Under the plastic tank of a spraying drone hangs a small diaphragm pump, out beyond the threaded inserts meant to hold it. Design what carries it. All sizes are from the pump's upright axis, with y toward the tank's middle.

- Pump: 290 g. Its 40 mm round motor stands upward from a 50 mm square flange with M4 threads at (±19.5, ±19.5). A rubber pad goes between flange and bracket.
- Tank: flat underside with M4 inserts at (±20, 50) and (±20, 86). Moulding shrinkage moves any two of them by up to 1.3 mm against each other.
- A 67 mm screw cap, centred at y = 130, must turn freely.
- A hard landing reaches 18 g. Drift wets everything.
- Yearly need: 400.

Inserts and pump flange can share one plane, so a flat plate does the job without a bend. It is laser-cut from 2.5 mm 5052, which resists corrosion well, and anodised.

At 18 g the pump pulls with 0.29 × 9.81 × 18 = 51 N, 50 mm out from the nearer inserts. That is 2.6 N m on a section of 41 x 2.5 mm between the holes, or 60 MPa, well under the sheet's yield.

The plate is 52 mm wide, which covers the flange, and 119 mm long. It ends at y = 93, 3.5 mm short of the cap. A 41 mm hole lets the motor through, with four 4.5 mm holes round it for the pump's screws.

The tank's holes are 5.5 mm for M4 screws, under washers. Each screw can sit 0.75 mm off centre, so two inserts may be 1.5 mm out against each other and the bracket still goes on.

The part in CadQuery (millimetres):

```python
"""Pump bracket. Origin: on its underside, on the pump's axis. Here +y points away from the tank's middle, so the tank's holes lie at -y."""

import cadquery as cq

CLEAR = {2.5: 2.9, 3: 3.4, 4: 4.5}
PUMP_Y = 108
BRACKET_SCREWS = [(x, y) for x in (20, -20) for y in (22, 58)]
BRACKET_T, BRACKET_W, BRACKET_Y0, PUMP_HOLE = 2.5, 52, 15, 41
BRACKET_HOLE = 5.5                              # under washers: takes up 1.5 of the tank's shrinkage between two inserts
PUMP_BOLT = 19.5
PUMP_SCREWS = [(x, y) for x in (PUMP_BOLT, -PUMP_BOLT) for y in (PUMP_BOLT, -PUMP_BOLT)]

bracket = (
    cq.Workplane("XY")
    .box(BRACKET_W, PUMP_Y + BRACKET_W / 2 - BRACKET_Y0, BRACKET_T, centered=(True, False, False))
    .translate((0, BRACKET_Y0 - PUMP_Y, 0))
    .edges("|Z")
    .fillet(5)
    .faces(">Z")
    .workplane(origin=(0, 0, 0))
    .hole(PUMP_HOLE)
    .pushPoints(PUMP_SCREWS)
    .hole(CLEAR[4])
    .pushPoints([(x, y - PUMP_Y) for x, y in BRACKET_SCREWS])
    .hole(BRACKET_HOLE)
)

result = bracket
```
